A contactor's magnet works four contacts through this sliding part. Origin: middle of its guide, at rest; x across, y rearward, z up, mm.
- Guide: x ±20.6, y ±4.3, z ±3.7; open rearward from x 12.9. Stroke: 3 mm towards -x, hundreds a day.
- Four copper bridges, 1 x 3.6, lie along z, left faces at x -16.1, -7.5, 1.1 and 9.7. They enter along z, 1.6 thick at their tips, and touch after 1.9 mm.
- A 2.8 mm spring pushes each bridge towards -x: 4.5 long at rest, 2.1 N closed.
- Armature: slot x 16 to 18.7, 3.4 high, left corners bevelled 0.8, from y 12.8; right side drives.
- Show the contacts' true state at y -17.9, in a window x 4 to 12.2. Behind y -12 lies a slot, x 5.3 to 12.1, z ±2.4.
- Drive add-on blocks.
- Separate 400 V poles at 40 °C; 300,000 a year.

One piece carries the bridges, the drive and the indicator, so what the front shows is where the contacts are. If a bridge welds, its window's edge meets it and stops the carrier 1.9 mm short of off.

PBT-GF30 V0, injection moulded, takes up little water, so the 0.1 mm of play front and rear lasts. The bar, 8.4 x 7 mm, fills the guide and closes the passage between poles.

Each window is 2.4 mm long. It passes the 1.6 mm bridge end and leaves 1.4 mm for the 1.1 mm of overtravel. The spring pockets open to the window and the rear, with a wall towards the next pole; their 2.78 mm seats grip the end coils.

A leg ends in a 2.6 x 3 mm tongue, 6 mm deep in the armature. Four springs give 8.4 N; at 3.5 mm from the leg that is 29 N·mm, about 11 N/mm². The tapered end finds the slot.

The indicator's stem is narrower than its head, to clear the slot's end when closed. A socket in the head drives add-on blocks.

The model, in FreeCAD:

```python
"""Carrier."""

import math

import FreeCAD as App
import Part
from FreeCAD import Vector

DRAFT = 0.5
FIT = 0.1
PLAY = 0.2
PITCH = 8.6
BAYS = [PITCH * i for i in range(-2, 3)]
POLES = BAYS[:4]
STRIP_T = 1
STROKE, OVERTRAVEL = 3, 1.1  # play and flex take about 0.15 of the overtravel
CONTACT_Y = 19.2
TIP_T = 0.6
BLADE_X = -3
FIXED_X = BLADE_X + STRIP_T
BRIDGE_X = FIXED_X + 2 * TIP_T + STROKE - OVERTRAVEL
BRIDGE_W = 3.6
BRIDGE_T = 1
CARRIER_D, CARRIER_H, WINDOW_L, POCKET_L, POCKET_H = 8.4, 7, 2.4, 5.5, 3
END_X, LEG_X, TONGUE_W, TONGUE_H, TONGUE_BEVEL = 19.6, 16.1, 2.6, 3, 0.8
MAGNET_Y = 38
STACK = 12
RIB_T = 1.2
INDICATOR_X, INDICATOR_W, INDICATOR_H, INDICATOR_Y = 9.6, 4.6, 4.4, 1.3
STEM_X, STEM_Y = (8.5, INDICATOR_X + INDICATOR_W / 2), 7
CONTACT_SPRING = (0.3, 2.8, POCKET_L - BRIDGE_T)


def drafted(x0, x1, z0, z1, length, angle=DRAFT):
    """A block along +y from y = 0 with mould draft, narrowing away from its foot."""
    d = length * math.tan(math.radians(angle))
    return Part.makeWedge(x0, 0, z0, z0 + d, x0 + d, x1, length, z1, z1 - d, x1 - d)


def upright(x0, x1, y0, y1, angle=DRAFT):
    """A drafted block that stands on the XY plane, half the carrier high."""
    block = drafted(x0, x1, -y1, -y0, CARRIER_H / 2, angle)
    return block.rotated(Vector(0, 0, 0), Vector(1, 0, 0), 90)


def spring_pockets():
    """A spring's pocket is shut toward the next pole and opens only to its window and the rear; its seat grips the end coil."""
    blocks = []
    for x in POLES:
        for x0, x1, height in (
            (x + BRIDGE_X + WINDOW_L - PLAY, x + BRIDGE_X + POCKET_L - 0.5, POCKET_H),
            (x + BRIDGE_X + WINDOW_L, x + BRIDGE_X + POCKET_L, CONTACT_SPRING[1] - FIT / 2),
        ):
            block = drafted(x0, x1, -height / 2, height / 2, CARRIER_D, -DRAFT)
            blocks.append(block.translated(Vector(0, -POCKET_H / 2, 0)))
    return blocks[0].multiFuse(blocks[1:]).removeSplitter()


def tongue_outline(nose, height, y, inset=0):
    """The closed outline of the carrier's tongue at y; the nose is bevelled where the armature's flux parts round it."""
    b = inset * math.tan(math.pi / 8)
    half = [(nose + inset, height / 2 - TONGUE_BEVEL - b),
            (nose + TONGUE_BEVEL + b, height / 2 - inset),
            (LEG_X + TONGUE_W - inset, height / 2 - inset)]
    points = [Vector(x, y, -z) for x, z in half] + [Vector(x, y, z) for x, z in half[::-1]]
    return points + points[:1]


# Bar with a window for each bridge, and its leg
bar = upright(POLES[0] + BRIDGE_X - 1, END_X, -CARRIER_D / 2, CARRIER_D / 2)
leg = upright(LEG_X, END_X, 0, MAGNET_Y - STACK / 2 - 0.5 - CONTACT_Y)
half = bar.fuse(leg).removeSplitter()
window_w = BRIDGE_W + PLAY
for x in POLES:
    half = half.cut(upright(x + BRIDGE_X, x + BRIDGE_X + WINDOW_L, -window_w / 2, window_w / 2, -DRAFT))
half = half.cut(upright(LEG_X + 0.4, END_X - RIB_T, -BRIDGE_W / 2, BRIDGE_W / 2, -DRAFT))
carrier = half.fuse(half.mirror(Vector(0, 0, 0), Vector(0, 0, 1))).removeSplitter()
carrier = carrier.cut(spring_pockets())

# Tongue in the armature
end_y = MAGNET_Y - CONTACT_Y
foot = tongue_outline(LEG_X, TONGUE_H, end_y - 1.2)
end = tongue_outline(LEG_X, TONGUE_H, end_y, 0.7)
tongue = Part.Face(Part.makePolygon(foot)).extrude(Vector(0, CARRIER_D / 2 - (end_y - 1.2), 0))
outlines = [foot, end]
for i in range(len(foot) - 1):
    outlines.append([foot[i], foot[i + 1], end[i + 1], end[i], foot[i]])
tip = Part.Solid(Part.Shell([Part.Face(Part.makePolygon(points)) for points in outlines]))
tongue = tongue.fuse(tip).removeSplitter()
carrier = carrier.fuse(tongue).removeSplitter()

# Indicator on its stem, with a socket that drives add-on blocks
stem_y = STEM_Y - CONTACT_Y
stem = Part.makeBox(STEM_X[1] - STEM_X[0], -CARRIER_D / 2 + FIT - stem_y, INDICATOR_H,
                    Vector(STEM_X[0], stem_y, -INDICATOR_H / 2))
x0, x1 = INDICATOR_X - INDICATOR_W / 2, INDICATOR_X + INDICATOR_W / 2
z = INDICATOR_H / 2
outline = [(x0, -z + 0.8), (x0 + 0.8, -z), (x1, -z), (x1, z), (x0 + 0.8, z), (x0, z - 0.8), (x0, -z + 0.8)]
head = Part.Face(Part.makePolygon([Vector(px, stem_y, pz) for px, pz in outline]))
head = head.extrude(Vector(0, INDICATOR_Y - STEM_Y, 0))
carrier = carrier.fuse(stem.fuse(head).removeSplitter()).removeSplitter()
socket = drafted(INDICATOR_X - 0.8, INDICATOR_X + 1.3, -2.6 / 2, 2.6 / 2, 4.5)
carrier = carrier.cut(socket.translated(Vector(0, INDICATOR_Y - CONTACT_Y, 0)))

result = carrier.removeSplitter()
Part.show(result)
```
